To find the zero of a robot's forearm roll, a gauge cartridge must stand over a notch in the turning wrist. This part holds it on the fixed side.

Datum: the roll axis, and the front face of the fixed reducer flange.

- Fixing points: two of the flange's M8 screws, at radius 105 mm, 9 degrees either side of top. Longer screws can be fitted.
- The wrist turns in front of the flange with a radius of 95 mm. From 43 mm ahead it widens.
- The notch is at top, 16 mm ahead of the flange.
- Cartridge: M8 thread, pointing at the axis. Its seat must lie 24 mm above the wrist's surface and needs a flat 16 mm across.
- The gauge screws on from outside, so the space above stays free.
- The holder must survive knocks from tools and hoses.
- 1,500 a year.

The cartridge has to sit at radius 119 mm, over a surface that turns at 95. I fill that space with one solid block instead of a bent bracket, which a knock would shift.

It is laser-cut from 25 mm S235 plate, 56 mm wide, with the plate's thickness lying along the axis. The underside is an arc of 97 mm radius, 2 mm clear of the wrist. The block ends 25 mm ahead of the flange, well before the wrist widens. Its flat top at 119 mm is the cartridge's seat, and the M8 thread runs 22 mm down through the middle, 16 mm from the flange.

Two 9 mm holes take M8x200 screws in place of the flange's own M8x180, which would no longer reach their threads through the block, so no new threads are needed. The holes let the block shift half a millimetre either way, so the zero must be recorded afresh whenever the block has been loosened. It is painted.

CAD program (CadQuery, mm):

```python
"""Cartridge holder."""

import math
import cadquery as cq

GAUGE_M = 8
GAUGE_REACH = 24
HOLLOW_GEAR = {"step": 6, "ring_r": 105, "ring_n": 20, "ring_m": 8}
A4_X = 646
ROOT_R = 95


def polar(r, angle):
    return r * math.cos(math.radians(angle)), r * math.sin(math.radians(angle))


def clear(m):
    """ISO 273, medium."""
    return {3: 3.4, 4: 4.5, 5: 5.5, 6: 6.6, 8: 9, 10: 11, 12: 13.5, 16: 17.5}[m]


HOLDER_X, HOLDER_W, HOLDER_T = A4_X - HOLLOW_GEAR["step"], 56, 25


def holder_screws():
    """The two top screws of the A4 reducer's ring."""
    pitch = 360 / HOLLOW_GEAR["ring_n"]
    return [polar(HOLLOW_GEAR["ring_r"], (k + 0.5) * pitch) for k in (4, 5)]


def make_cartridge_holder():
    """Holds the cartridge of the forearm's roll (A4) over the turning wrist. z is the roll axis, y points to the top, and the flange's front face lies at z = 640."""
    half, r, top = HOLDER_W / 2, ROOT_R + 2, ROOT_R + GAUGE_REACH
    foot = math.sqrt(r ** 2 - half ** 2)
    holder = (
        cq.Workplane("XY", origin=(0, 0, HOLDER_X))
        .moveTo(-half, foot)
        .threePointArc((0, r), (half, foot))
        .lineTo(half, top)
        .lineTo(-half, top)
        .close()
        .extrude(HOLDER_T)
        .edges("|Z and >Y")
        .fillet(10)
        .faces(">Z")
        .workplane(origin=(0, 0, 0))
        .pushPoints(holder_screws())
        .hole(clear(HOLLOW_GEAR["ring_m"]))
    )
    gauge = cq.Workplane("XZ", origin=(0, top, A4_X + 10)).circle(GAUGE_M / 2).extrude(GAUGE_REACH)
    return holder.cut(gauge)


result = make_cartridge_holder()
```
